Two of these stand side by side as the backbone of a router's carriage, between a top and a bottom plate 164 mm apart. Datum: the upright's centre; x along the guide rods, y back, z up, in mm.

- Guide rods pass along x at z ±60, each in a ball bush 21 across and 30 long, with circlip grooves 20.4 apart.
- A ball nut sits on one upright at z 0: body 28 across, flange on the broad face, two M5 screws at z ±19. It pushes up to 680 N.
- Both plates are 12 thick, with M6 clearance holes at y ±10.
- A limit switch sits on the rear face, on two M2 screws 9.5 apart around x -7.5, z -49.6.

Each bush brings up to 180 N. Both uprights should be one part. Make 1,000 a year.

The circlip grooves call for a bar 20 mm thick, and the 28 mm nut for one about 40 mm wide. A hollow profile would leave the bush seats in broken rings, so this 20 x 40 section of 6063-T6 is solid behind shallow slots and grooves. It is sawn to 164 mm, bored in one set-up, tapped and anodised.

The bush seats are 21.02 mm, a slip fit for retaining compound; a press fit would squeeze the bushes onto the rods. The circlips take the thrust. The nut's bore is 28.1 mm and goes through, so either upright can carry the nut.

The end threads are the tight spot. M6 is 11.5 mm deep with a 13 mm core hole, which stops 1.2 mm from the bush seat. A 22 mm screw through the 12 mm plate gets 10 mm of thread, 1.7 diameters.

The model, in CadQuery:

```python
"""Upright."""

import cadquery as cq

LEAD_IN = 0.5  # chamfer at the mouth of each seat
PITCH = {2: 0.4, 2.5: 0.45, 3: 0.5, 4: 0.7, 5: 0.8, 6: 1, 10: 1.5}  # coarse threads
MEMBER_T, MEMBER_W = 20, 40
MEMBER_SLOT = [(3.1, 0), (3.1, 1.8), (5.5, 1.8), (5.5, 3.2), (4.3, 4.4)]
MEMBER_GROOVE = [(3.1, 0), (3.1, 3)]  # in the broad faces; behind them the members are solid for their seats
UPRIGHT_TAP = (11.5, 13)
MEMBER_SWITCH_TAP = (4.4, 5.2)  # depths of thread and core hole for the limit switch, short of the groove
DIE_RADIUS = 0.5
MOTOR_HOLES = 47.14
BUSH_D = 21
BUSH_SEAT = BUSH_D + 0.02  # a slip fit for an LM12UU
NUT_D = 28
NUT_PCD = 38
SWITCH_HOLES = 9.5
SWITCH_REACH = 26
X_ROD_Z = 60
UPRIGHT_L = 164
SWITCH_LAND = (2.5 - MEMBER_T / 2, -MOTOR_HOLES / 2 - SWITCH_REACH)  # x and z on the rear face; a bolt of the motor that drives the carriage, SWITCH_REACH higher, strikes the switch's lever
SIDES = (-1, 1)


def corners(a, b):
    return [(sx * a / 2, sy * b / 2) for sx in SIDES for sy in SIDES]


def seat(body, d):
    """A bore with its lead-in."""
    return body.cskHole(d, d + 2 * LEAD_IN, 90, MEMBER_T)


def tapped(body, d, depth, core):
    """A blind thread and its deeper core hole."""
    return body.cboreHole(d - PITCH[d], d, depth, core)


def slot(origin, inward, half):
    """A T-slot's outline, from its mouth at origin."""
    (x, y), (ix, iy) = origin, inward
    side = [(half[0][0], -1), *half[1:]]
    points = side + [(-u, d) for u, d in reversed(side)]
    return [(x + u * iy + d * ix, y - u * ix + d * iy) for u, d in points]


def outer_corner(edge):
    c = edge.Center()
    return abs(c.x) > MEMBER_T / 2 - 0.1 and abs(c.y) > MEMBER_W / 2 - 0.1


def member(length):
    """A solid 20 x 40: a slot in each narrow face, two grooves in each broad one."""
    outlines = [slot((0, s * MEMBER_W / 2), (0, -s), MEMBER_SLOT) for s in SIDES]
    outlines += [slot((x, y), (-x / abs(x), 0), MEMBER_GROOVE) for x, y in corners(MEMBER_T, MEMBER_T)]
    body = cq.Workplane("XY").box(MEMBER_T, MEMBER_W, length)
    for outline in outlines:
        body = body.cut(cq.Workplane("XY").polyline(outline).close().extrude(length / 2 + 1, both=True))
    body = body.edges("|Z").filter(lambda e: not outer_corner(e)).fillet(DIE_RADIUS)
    return body.edges("|Z").filter(outer_corner).fillet(MEMBER_T / 15)


bar = member(UPRIGHT_L)

broad_face = cq.Workplane("YZ", origin=(MEMBER_T / 2, 0, 0))
bar = seat(bar.copyWorkplane(broad_face).pushPoints([(0, s * X_ROD_Z) for s in SIDES]), BUSH_SEAT)
bar = seat(bar.copyWorkplane(broad_face).pushPoints([(0, 0)]), NUT_D + 0.1)
bar = bar.copyWorkplane(broad_face).pushPoints([(0, s * NUT_PCD / 2) for s in SIDES]).hole(5, MEMBER_T)

for end in ("<Z", ">Z"):
    face = bar.faces(end).workplane(origin=(0, 0, 0))
    bar = tapped(face.pushPoints([(0, s * MEMBER_T / 2) for s in SIDES]), 6, *UPRIGHT_TAP)

rear_face = cq.Workplane("ZX", origin=(SWITCH_LAND[0], MEMBER_W / 2, SWITCH_LAND[1]))
bar = tapped(
    bar.copyWorkplane(rear_face).pushPoints([(s * SWITCH_HOLES / 2, 0) for s in SIDES]), 2, *MEMBER_SWITCH_TAP
)  # limit switch

result = bar
```
